At the tip of a crane jib, a rope sheave with a bronze bush, 16 mm in the bore and 25 mm long, turns between two steel cheeks that are 26 mm apart and joined by an M12 bolt through 12.5 mm holes. This piece lies between bolt and bush: it must let the bolt be tightened without jamming the sheave, and give the bush a smooth surface to run on at about 13 rpm. The sheave presses on it with 490 N in normal work and 2.4 kN if the hook jams, in all weathers, and 200 are needed a year.

A bolt makes a poor journal, and tightening it would squeeze the cheeks onto the sheave. A sleeve exactly as long as the gap, 26 mm, takes the clamping and leaves the 25 mm bush 1 mm to float.

Outside it measures 15.93 mm, so the bush has 0.07 mm to turn in. Pressure is 490 / (16 x 25) = 1.2 MPa in normal work and 6 MPa with a jammed hook, low for oil-soaked bronze. The bore of 12.2 mm slips over the bolt.

That leaves a wall of just under 1.9 mm. After the 0.3 mm chamfers the end faces have 56 mm2, so every 5 kN of clamping puts 89 MPa on them. The nut should therefore be a self-locking one, drawn up snug, and not an M12 tightened to its limit.

I turn it from stainless 303 bar: rust would roughen the journal and wear the bush, and plating would rub off.

The model, in CadQuery:

```python
"""Sheave sleeve."""

import cadquery as cq

BUSH_BORE = 16
CHEEK_GAP = 26
SHEAVE_SLEEVE_D, SHEAVE_SLEEVE_BORE, SLEEVE_EDGE = BUSH_BORE - 0.07, 12.2, 0.3
d = SHEAVE_SLEEVE_D
bore = SHEAVE_SLEEVE_BORE
length = CHEEK_GAP
edge = SLEEVE_EDGE

result = (
    cq.Workplane("XY")
    .circle(d / 2)
    .circle(bore / 2)
    .extrude(length)
    .edges("%CIRCLE")
    .chamfer(edge)
)
```
